Each end of a toy locomotive needs a cross member that carries two buffers and the coupling's pivot. Measure from the pivot's axis at the member's underside, with "out" toward the buffers.

- Buffers: shoulders 10 mm out, centres 15 mm to each side and 3.75 mm up; shanks 3.4 mm across and 14 mm long, glued in.
- Pivot: a 4.9 mm spigot, glued right through.
- Top: glued to a 42 mm wide footplate, 7.5 mm up.
- Front engine end only: dummy cylinders fit round the ends, 21 mm to each side. Each has a 2 mm wood screw from below, 1 mm out and 11 mm to the side.
- Rear engine end only: a 26 mm wide frame covers the middle of the underside. A wheel of 12 mm radius turns about an axis 22 mm inward and 8 mm down.
- Pull on a buffer or the coupling: 90 N.
- 1,000 a year.

The two ends differ only in what hangs below them, so one part can serve both. It is a sawn beech block, 20 x 42 x 7.5 mm.

The grain runs along the 42 mm, across the engine. The block is then strong where its ends overhang, and the buffers enter side grain, which holds glue better than end grain.

The 20 mm depth takes buffer holes 15 mm deep, 1 mm more than the shanks, and leaves 5 mm of wood behind them. Its lower inner edge stays 2.4 mm from the wheel. The holes are 3.5 mm across, with 2 mm of wood above and below.

The pivot hole is 5 mm, for a glued spigot. One jig also drills the two 1.4 mm screw pilots in every block. At the rear they do no harm, since the frame covers them.

CAD program (OpenSCAD, mm):

```openscad
// Beam. Buffer beam with its buffer face toward +x; the grain runs across the engine.

$fn = 96;

PLATE_W = 42;
PLATE_Z = 27.5;
BEAM_L = 20;
BEAM_T = 7.5;
BEAM_Z = PLATE_Z - BEAM_T;
FRONT_BEAM_X = 6;
CYLINDER_X = 5;
FOOT_SCREW_Y = 11;
BUFFER_Y = 15;
BUFFER_Z = BEAM_Z + BEAM_T / 2;
SHANK_HOLE = 3.5;
SHANK_L = 14;
SHANK_DEPTH = SHANK_L + 1;
BUSH_HOLE = 5;
FOOT_PILOT = 1.4;
FOOT_PILOTS = [for (y = [-FOOT_SCREW_Y, FOOT_SCREW_Y]) [FRONT_BEAM_X - CYLINDER_X, y]];

eps = 0.01;

module through_hole(d) {
    translate([0, 0, -eps])
        cylinder(h = BEAM_T + 2 * eps, d = d);
}

module beam() {
    difference() {
        translate([-BEAM_L / 2, -PLATE_W / 2, 0])
            cube([BEAM_L, PLATE_W, BEAM_T]);

        through_hole(BUSH_HOLE);

        // one jig drills both beams; at the rear the frame covers these
        for (p = FOOT_PILOTS)
            translate(p)
                through_hole(FOOT_PILOT);

        for (y = [-BUFFER_Y, BUFFER_Y])
            translate([BEAM_L / 2 - SHANK_DEPTH, y, BUFFER_Z - BEAM_Z])
                rotate([0, 90, 0])
                    cylinder(h = SHANK_DEPTH + eps, d = SHANK_HOLE);
    }
}

beam();
```
